A few tens of bar counters a year carry a touch screen, 134 × 140 × 9 mm, on a slanted post of stainless square tube, 80 mm outside with 2 mm walls; the piece asked for joins the two. All positions count from the common centre: the screen's back has four M4 threads, 6.5 mm deep, at ±18 mm both ways, and a 6 mm cable leaves at the middle and runs down the post. Users push the screen with up to 100 N, even at its edge, and no fastener may show or be reached from outside, though a key can come up through the post.

The screws have to come from inside the post, so a flat plate closes the tube's end and is welded to it. It is 304, like the tube, laser cut and deburred.

The plate is 100 mm square with 6 mm corners, 10 mm wider than the tube on each side. That supports the screen closer to its edge. A push of 100 N at 70 mm from the centre tips the screen about the plate's edge with a lever of only 20 mm: 100 × 20 / (68 × 2) = 15 N on each far screw. The screen still covers the plate.

At 3 mm thick, the plate lets an M4 × 8 screw reach 5 mm into the 6.5 mm threads without bottoming. The four holes are 4.5 mm, at ±18 mm, well inside the tube's 76 mm opening, so a key reaches them. A 20 mm hole in the middle passes the cable.

The part in OpenSCAD (millimetres):

```openscad
// Screen plate.

$fn = 96;

CLEAR_4 = 4.5;
SCREEN_PLATE = 100;
SCREEN_PLATE_T = 3;
SCREEN_SCREWS = [for (x = [-18, 18], y = [-18, 18]) [x, y]];
corner_r = 6;
bore_r = 10;

module screen_plate_outline() {
    difference() {
        offset(r = corner_r)
            square(SCREEN_PLATE - 2 * corner_r, center = true);
        circle(r = bore_r);
        for (spot = SCREEN_SCREWS)
            translate(spot)
                circle(d = CLEAR_4);
    }
}

linear_extrude(height = SCREEN_PLATE_T)
    screen_plate_outline();
```
